- Needed: a soft hand grip for the steel lever of a toggle clamp, 100,000 a year.
- Datum: the centre of the lever's section where the grip begins; x towards the free end, lever level.
- Lever end: flat tang, 15 mm high, 6 mm thick, 73 mm long, with 3 mm corner radii at the tip. Barbs 6 mm long stand up to 0.6 mm proud of the top and bottom edges, centred at x 27 and 55, steep towards the clamp.
- The grip is pushed on by hand at a bench and must stay on without glue or screws.
- Use: one gloved hand, at least 70 mm of grip, a downward push of 267 N, several hundred strokes a day.
- Room: up to 100 mm long and 17 mm below the datum, to leave finger room above a table.
- Environment: dust, damp and some oil, indoors.

Staying on without fasteners calls for a material that stretches over the tang and closes behind the barbs. TPE does this, and injection moulding forms the blind pocket and the outer shape in one shot.

The pocket is 0.1 mm smaller than the tang near its mouth. A draft of 0.3° lets the core out and tightens the fit inward. A chamfered mouth starts the tang, and a groove along each flat side lets trapped air escape.

Outside, five bulges of 21 to 22.5 mm at 14 mm pitch give the fingers hold. The second and fourth lie over the barbs, where about 1.7 mm of wall remains at their corners. The largest reaches 11.25 mm below the datum, within the 17 mm allowed.

A rectangular collar, 9.5 × 18 mm, follows the flat tang at the mouth. Its top and bottom have 3° of draft, so the mould can part in the upright centre plane. The grip is 79.4 mm long, with a small flat for the gate at its closed end.

CAD program (build123d, mm):

```python
"""Grip."""

from build123d import *

SHEET = 3
HANDLE_T = 2 * SHEET
TANG_H = 15
TANG_L = 73
COLLAR_W, COLLAR_H, COLLAR_R, COLLAR_DRAFT = 9.5, 18, 1.2, 3
BULGE_DS, FIRST_BULGE, BULGE_PITCH, NECK_R = (21, 21.5, 22, 22.5, 21.5), 13, 14, 7
COLLAR_BLEND_R = 1
GRIP_L = FIRST_BULGE + (len(BULGE_DS) - 1) * BULGE_PITCH + BULGE_DS[-1] / 2 - 0.3  # less a small flat for the gate
GRIP_SQUEEZE, POCKET_DRAFT = 0.1, 0.3  # at the mouth; the draft adds to it inward
LEAD_IN, LEAD_ANGLE, VENT_DEPTH = 0.6, 20, 0.4


def grip_body():
    with BuildPart() as body:
        with BuildSketch() as beads:
            for k, d in enumerate(BULGE_DS):
                with Locations((FIRST_BULGE + k * BULGE_PITCH, 0)):
                    Circle(d / 2)
            fillet([v for v in beads.vertices() if abs(v.Y) > 1], NECK_R)
            split(bisect_by=Plane.XZ)
        revolve(axis=Axis.X)
        split(bisect_by=Plane.YZ.offset(GRIP_L), keep=Keep.BOTTOM)
        with BuildSketch(Plane.YZ) as collar:
            Trapezoid(COLLAR_H, COLLAR_W / 2, 90 - COLLAR_DRAFT, rotation=90, align=(Align.CENTER, Align.MIN))
            fillet(collar.vertices().group_by(Axis.X)[0], COLLAR_R)
            mirror(about=Plane.YZ)
        extrude(amount=FIRST_BULGE)
        fillet(body.edges(Select.NEW), COLLAR_BLEND_R)
    return body.part


def grip_pocket():
    """Smaller than the tang: the soft grip stretches over it, and the barbs bite in. A groove along each side lets the air out."""
    w, h = HANDLE_T - GRIP_SQUEEZE, TANG_H - GRIP_SQUEEZE
    with BuildPart() as pocket:
        with BuildSketch(Plane.YZ):
            Rectangle(w, h)
        extrude(amount=TANG_L, taper=POCKET_DRAFT)
        with BuildSketch(Plane.YZ):
            Circle(w / 2 + VENT_DEPTH)
        extrude(amount=TANG_L)
        with BuildSketch(Plane.YZ):
            Rectangle(w + 2 * LEAD_IN, h + 2 * LEAD_IN)
        extrude(amount=4 * LEAD_IN, taper=LEAD_ANGLE)
    return pocket.part


with BuildPart() as grip:
    add(grip_body())
    add(grip_pocket(), mode=Mode.SUBTRACT)

result = grip.part
```
